A filling machine stands on two hollow base beams, tied together by a folded deck. Design the piece that joins an end of the deck to a beam.

- Deck: a channel of 3 mm 304 sheet, open below. Inside it is 554 mm wide and 152 mm high, with a bend radius of 4 mm.
- Beam: its flat side lies against the deck's end. M10 screws come through the beam and reach 10 mm past that side. From the deck's upper front edge they lie 30 and 530 mm back, and 25, 82 and 139 mm down.
- Load: the machine weighs up to 800 kg, holds 209 kg of product and stands on feet 976 mm apart along each beam. If two diagonal feet carry everything, each beam twists against the deck with 504 kg x 9.81 x 0.488 m = 2.4 kN m.
- It is hosed down daily.
- Quantity: 120 a year.

The joint has to pass 2.4 kN m from beam to deck. The screws stand in two rows 500 mm apart, so each row takes 2.4 / 0.5 = 4.8 kN, or 1.6 kN of shear on each M10.

I chose a flat plate of 304, laser cut, then drilled and tapped, and welded into the deck. It is the deck's own steel, so it welds readily and stands the hosing. At 10 mm thick it uses the screws' whole reach as thread, and nobody has to hold nuts under the deck.

The outline, 554 x 152 mm, fills the channel. Its corners have a radius of 5 mm, so they clear the 4 mm bends.

A window of 420 x 80 mm takes out 2.6 kg. It leaves 67 mm of plate at each end for the screws, and strips of 35 and 37 mm below and above.

The part in OpenSCAD (millimetres):

```openscad
// Deck end.

$fn = 96;

FRAME_BEND = 4;  // inside radius of the deck's folds
DECK_FRONT = -15;
DECK_D = 560;
DECK_H = 155;
DECK_T = 3;
DECK_TOP = 292;
DECK_END_T = 10;
DECK_BOLTS = [for (y = [15, 515], z = [153, 210, 267]) [y, z]];

// A rectangle from (u0, v0) to (u1, v1) with corners of radius r.
module rect(u0, u1, v0, v1, r) {
    translate([u0 + r, v0 + r])
        offset(r = r)
            square([u1 - u0 - 2 * r, v1 - v0 - 2 * r]);
}

// The profile's corners are (y, z).
rotate([90, 0, 90])
    linear_extrude(height = DECK_END_T, center = true)
        difference() {
            rect(DECK_T, DECK_D - DECK_T, -DECK_H, -DECK_T, FRAME_BEND + 1);
            rect(70, DECK_D - 70, 35 - DECK_H, -40, 15);
            for (p = DECK_BOLTS)
                translate([p[0] - DECK_FRONT, p[1] - DECK_TOP])
                    circle(d = 10);
        }
```
